This cover closes one flank of a drone's flat hub and lets out the air that cools the battery. It stands between two level plates 64 mm apart. From the hub's centre, with x along one arm, the plates' edge runs through (140, 26.5), (114, 26.5), (102, 38.5) and (102, 103) mm. One arm block has its flank at y = 24; the next arm points 60° round, and its block's near flank lies 24 mm from that arm's centreline. Both blocks start 120 to 130 mm out. Each plate has 3.2 mm holes at (97, 92) and (109, 24). The canopy on the upper plate hangs its skirt about 1 mm outside the flank, over the cover's top 10 mm; it is taken off first. The cover must come out sideways with the arms in place and pass air through at least 8 cm². It carries no flight load and works outdoors from −20 to 50 °C; 120 are needed a year.

The cover has to follow a cranked edge, carry screw bosses and breathe, but it bears almost nothing. At 120 a year I print it in PA12, so the bosses and slots come with the wall.

A 2 mm wall, 63.5 mm high, follows the plates' edge. Its ends run in beside the arm blocks, with 0.5 mm to one flank and 0.25 mm to the other, and nothing hooks behind them. Once the canopy is off, the arms therefore leave it free to be drawn out. The height leaves 0.25 mm at each plate. At the full 64 mm the cover would have no play, and a PA12 print can come out 0.3 mm too high and jam; at 63.5 mm such a print still has 0.2 mm to spare.

Behind the plate holes stand four bosses, 8 mm across and 10 mm long, two at the top and two at the bottom. Their 2.3 mm pilots take 2.9 mm tapping screws, so no inserts are needed. Each boss runs into the wall, which steadies it.

Six upright slots of 36 × 4.5 mm pass 9.5 cm² of air. At 7.5 mm pitch, 3 mm bars remain between them.

CAD program (CadQuery, mm):

```python
"""Side cover right."""

import math
import cadquery as cq

PRINT_GAP = 0.25
HUB_GAP = 64
HUB_X = 102
FLANK_Y = 103
SHOULDER_X, SHOULDER_Y, SHOULDER_BLEND = 114, 26.5, 12
COVER_WALL = 2
TAPPING_PILOT = 2.3
COVER_SCREWS, COVER_BOSS_D, COVER_BOSS_L = [(97, 92), (109, 24)], 8, 10
GILL, GILL_Y, GILL_PITCH, GILLS = (36, 4.5), 65, 7.5, 6  # air outlets, 9.5 cm2 together
BLOCK_W = 48


def sin(degrees):
    return math.sin(math.radians(degrees))


def cos(degrees):
    return math.cos(math.radians(degrees))


def polar(radius, angle, across=0.0):
    return (radius * cos(angle) - across * sin(angle), radius * sin(angle) + across * cos(angle))


w, t, h = HUB_X, COVER_WALL, HUB_GAP / 2 - PRINT_GAP  # play at both plates, as a print can come out 0.3 too high
start, reach = 140, BLOCK_W / 2 + PRINT_GAP
path = [polar(start, 60, -reach), (w, FLANK_Y - 1), (w, SHOULDER_Y + SHOULDER_BLEND), (SHOULDER_X, SHOULDER_Y), (start, SHOULDER_Y),
        (start, SHOULDER_Y - t), (SHOULDER_X - 1, SHOULDER_Y - t), (w - t, SHOULDER_Y + SHOULDER_BLEND - 1), (w - t, FLANK_Y - 2), polar(start - t, 60, -reach)]
cover = cq.Workplane("XY").polyline(path).close().extrude(h, both=True)

gills = (
    cq.Workplane("YZ", origin=(w, GILL_Y, 0))
    .rarray(GILL_PITCH, 1, GILLS, 1)
    .slot2D(*GILL, angle=90)
    .extrude(-t)
)
cover = cover.cut(gills)

for end in (1, -1):
    screws = cq.Workplane("XY", origin=(0, 0, end * h)).pushPoints(COVER_SCREWS)
    bosses = screws.circle(COVER_BOSS_D / 2).extrude(-end * COVER_BOSS_L)
    pilots = screws.circle(TAPPING_PILOT / 2).extrude(-end * COVER_BOSS_L, combine=False)
    cover = cover.union(bosses).cut(pilots)

result = cover
```
